The gear of a robot's elbow has a steel flange that lies open to view and to water. Twenty screw pockets break through its edge. A ring is needed to cover it and to carry the seal of the turning seam next to it.

Measured forward from the housing's front face:
- Steel flange: 96.9 mm across, from 0 to 6 mm; the pockets are 5.9 mm wide and run from 2.8 mm to its front.
- Rubber seal: 97 mm outside, from 6 to 7.4 mm, held by this ring.
- A turning rubber band begins at 7.7 mm, and must not be touched.
- The housing is 98 mm across at its face, and 100 mm further back. Only on the side where the upper arm joins it, for about 50° of the circle, does it keep its full radius of 50 mm right to the face.
- Loads: knocks, and the seal's light drag.
- IP54, people's hands nearby.
- 500 a year.

The ring only covers and holds, so it can be thin. It is turned from aluminium tube, which wastes little metal.

Its bore is 97 mm, which leaves 0.05 mm for glue round the steel flange. Screws would need metal where the pockets already break the edge; glue needs none. Behind the pockets a belt of 2.8 mm runs unbroken all round, and the lands between them add more. The glue also seals the flange's edge.

The length is 7.4 mm: 6 mm over the flange, and 1.4 mm beyond it as a seat for the seal. That leaves 0.3 mm to the turning band.

With a 1 mm wall the outside is 99 mm, so the ring stands 0.5 mm proud of the housing's face and hides the joint line over most of the circle. On the upper arm's side, for about 50°, it lies 0.5 mm below the housing instead, and the joint line shows as a small step. Its outer edges are chamfered by 0.3 mm for hands, and the rear edge of the bore to lead it on.

The part in OpenSCAD (millimetres):

```openscad
// Elbow cover ring. The housing's front face is at z = 20, and forward is toward -z.

$fn = 240;

FLANGE = 6.5;
BAND_SEAT = 0.8;
SEAM_GAP = 0.3;
COVER_WALL = 1;
COVER_PROUD = 0.5;

face_r = 49;
gap = 5;
band = FLANGE + gap + BAND_SEAT;
cover = face_r + COVER_PROUD - COVER_WALL;
front = 20;
chamfer = 0.3;

// The hard ring beside the band. It is bonded over the gear's steel flange, against the housing, and carries the seam's seal.
module cover_ring_profile() {
    r = cover;
    z = band + SEAM_GAP;
    polygon([
        [r, z],
        [r + COVER_WALL - chamfer, z],
        [r + COVER_WALL, z + chamfer],
        [r + COVER_WALL, front - chamfer],
        [r + COVER_WALL - chamfer, front],
        [r + chamfer, front],
        [r, front - chamfer]
    ]);
}

rotate_extrude() cover_ring_profile();
```
